Datum: a point on the panel's centreline, in the plane of the display's face. Positions are (across, up) in mm.
- Cover for a speaker's control panel; the red display behind it must be readable.
- Sits in a raised plastic pad 128 wide, reaching 21 below and 22 above the datum. The pad's crown is 4.7 ahead of the display.
- Display, 31×10, at (-2, 6.8).
- Microphone ring Ø9.6 at (-25, -0.7), ending 2.3 ahead.
- Card socket 13.8×1.7 at (0, -6.1), ending 1.1 ahead.
- USB-A plug 12×4.5 at (25.3, -3.3); socket mouth in the datum plane.
- Charging socket 7.5×2.6 at (39.5, -5.7), ending 0.6 ahead.
- Four key caps 6.4×3, from (-17, -10.2) at 9.8 pitch, ending 2.7 ahead; they rise slightly as they swing in.
- Switch knob Ø4 at (-28.7, -10.5), sliding 1 each way; its 9×5 flange must be kept in.
- 60,000 a year, handled daily.

Smoked acrylic hides the panel's wall but lets the red display through, so that area needs no opening. The piece is moulded in a polished tool for its gloss and gated at the top edge.

At 1.5 mm thick, with its back 0.2 mm ahead of the display, it leaves the keys 1 mm proud and the microphone ring 0.6 mm. The outline is about 120 x 36.5 mm with pointed ends, which fits the pad with a border all round. The back is flat for adhesive.

Openings follow what passes through. The keys get 7 x 3.7 mm, set 0.1 mm high because the caps rise. The USB plug gets 13.6 x 6.2 mm. The knob's slot is 7.2 x 4.5 mm: long enough for its travel, yet too small for its flange to come out. The narrowest web, between the card opening and the keys, is 1.05 mm. The front edge has a 0.4 mm chamfer.

The model, in FreeCAD:

```python
"""Fascia; z is up and the front faces -y. The brief's datum lies at (0, 0.7, 396.2)."""

import FreeCAD as App
import Part
from FreeCAD import Vector

FASCIA_W, FASCIA_H, FASCIA_POINT, FASCIA_T, FASCIA_Y, FASCIA_Z = 120, 36.5, 8.5, 1.5, -1, 396.2
BOARD_Z = 388
BOARD_T = 1.2
BOARD_TOP = BOARD_Z + BOARD_T
KEY_XS = [-17 + 9.8 * k for k in range(4)]
KEY_Z = 386
KEY_W = 6.4
KEY_H = 3
SWITCH_X, SWITCH_Z, KNOB_D = -28.7, 385.7, 4
SWITCH_TRAVEL = 2
JACK_X = -25
JACK_AXIS = 6.3
JACK_NOSE = 9.6
CARD_W = 13.8
USB_X = 25.3
USB_AXIS = 3.7
MICRO_X = 39.5
MICRO_AXIS = 1.3

THROUGH = Vector(0, FASCIA_T, 0)


def round_corners(solid, radius):
    """Fillet the edges that run along y."""
    edges = [e for e in solid.Edges if abs(e.tangentAt(e.FirstParameter).y) > 0.99]
    return solid.makeFillet(radius, edges)


def window(x, z, width, height, radius):
    corner = Vector(x - width / 2, FASCIA_Y, z - height / 2)
    return round_corners(Part.makeBox(width, FASCIA_T, height, corner), radius)


def slot(x, z, length, width):
    """A slot along x; the length is over the round ends."""
    r = width / 2
    s = length / 2 - r

    def p(dx, dz):
        return Vector(x + dx, FASCIA_Y, z + dz)

    outline = [
        Part.LineSegment(p(-s, -r), p(s, -r)),
        Part.Arc(p(s, -r), p(s + r, 0), p(s, r)),
        Part.LineSegment(p(s, r), p(-s, r)),
        Part.Arc(p(-s, r), p(-s - r, 0), p(-s, -r)),
    ]
    return Part.Face(Part.Wire([c.toShape() for c in outline])).extrude(THROUGH)


x, z = FASCIA_W / 2, FASCIA_H / 2
top = x - FASCIA_POINT

corners = [(x, 0), (top, z), (-top, z), (-x, 0), (-top, -z), (top, -z), (x, 0)]
outline = Part.makePolygon([Vector(px, FASCIA_Y, FASCIA_Z + pz) for px, pz in corners])
fascia = round_corners(Part.Face(outline).extrude(THROUGH), 1)
front = min(fascia.Faces, key=lambda f: f.CenterOfMass.y)
fascia = fascia.makeChamfer(0.4, front.Edges)

jack = Part.makeCylinder(
    JACK_NOSE / 2 + 0.2, FASCIA_T, Vector(JACK_X, FASCIA_Y, BOARD_TOP + JACK_AXIS), Vector(0, 1, 0)
)
switch = slot(SWITCH_X, SWITCH_Z, KNOB_D + SWITCH_TRAVEL + 1.2, KNOB_D + 0.5)

openings = [jack, switch]
for key_x in KEY_XS:
    openings.append(window(key_x, KEY_Z + 0.1, KEY_W + 0.6, KEY_H + 0.7, 0.7))  # a key rises a little as it swings in
openings += [
    window(0, BOARD_TOP + 0.9, CARD_W + 0.6, 2.2, 0.4),  # for the socket of a microSD card, 11 x 1
    window(USB_X, BOARD_TOP + USB_AXIS, 13.6, 6.2, 0.6),
    window(MICRO_X, BOARD_TOP + MICRO_AXIS, 8.2, 3.2, 1),
]
for opening in openings:
    fascia = fascia.cut(opening)

result = fascia
Part.show(result)
```
